A syringe needle, 0.47 mm across, has to be caught and centred just above a hot inlet.
- The guide lies in a steel cup 9 mm across and 2 mm deep. In the cup's floor is a 0.8 mm bore with a 3 mm wide cone.
- Above the cup a shoulder with a 7.2 mm opening keeps the guide in, 2.1 mm over the cup's floor.
- At rest the needle's tip stands 0.5 mm above the cup's floor and must not slip out sideways.
- At a syringe change the needle is fed in by hand from above.
- The cap below reaches 200 °C; sample solvents run down the needle.
- Once the cup is taken off, the guide must lift out of it for cleaning, without tools.
- 400 a year.

Heat and solvents together settle the material: PTFE bears 260 °C, resists the solvents and doesn't scratch the needle.

It is a disc 8.9 mm across and 2 mm high, so it drops into the cup with 0.1 mm of play and the shoulder traps it without glue or screw. From above, a funnel 5.5 mm wide catches a needle fed by hand. At 120 degrees it is only 1.3 mm deep. At 90 degrees a funnel of that width would be 2.25 mm deep, more than the whole thickness, while this one leaves 0.7 mm of straight bore. The resting tip reaches 0.2 mm into that bore and stays caught.

The bore is 1 mm. The cone in the cup's floor takes over from there and leads the needle into the finer hole. All of it is turned, drilled and parted off in one chucking, which keeps the funnel true to the rim. The upper edge has a 0.4 mm chamfer.

CAD program (CadQuery, mm):

```python
"""Upper needle guide. It bears the inlet's heat and the solvents, and is changed by taking off the cup that it lies in."""

import cadquery as cq

LEAD_IN = 0.4
LOWER_CUP = 9
UPPER_D, UPPER_H = LOWER_CUP - 0.1, 2
UPPER_BORE = 1
UPPER_CONE = 5.5
UPPER_ANGLE = 120

result = (
    cq.Workplane("XY")
    .circle(UPPER_D / 2)
    .extrude(UPPER_H)
    .faces(">Z")
    .edges()
    .chamfer(LEAD_IN)
    .faces(">Z")
    .workplane(origin=(0, 0, UPPER_H))
    .cskHole(UPPER_BORE, UPPER_CONE, UPPER_ANGLE)
)
```
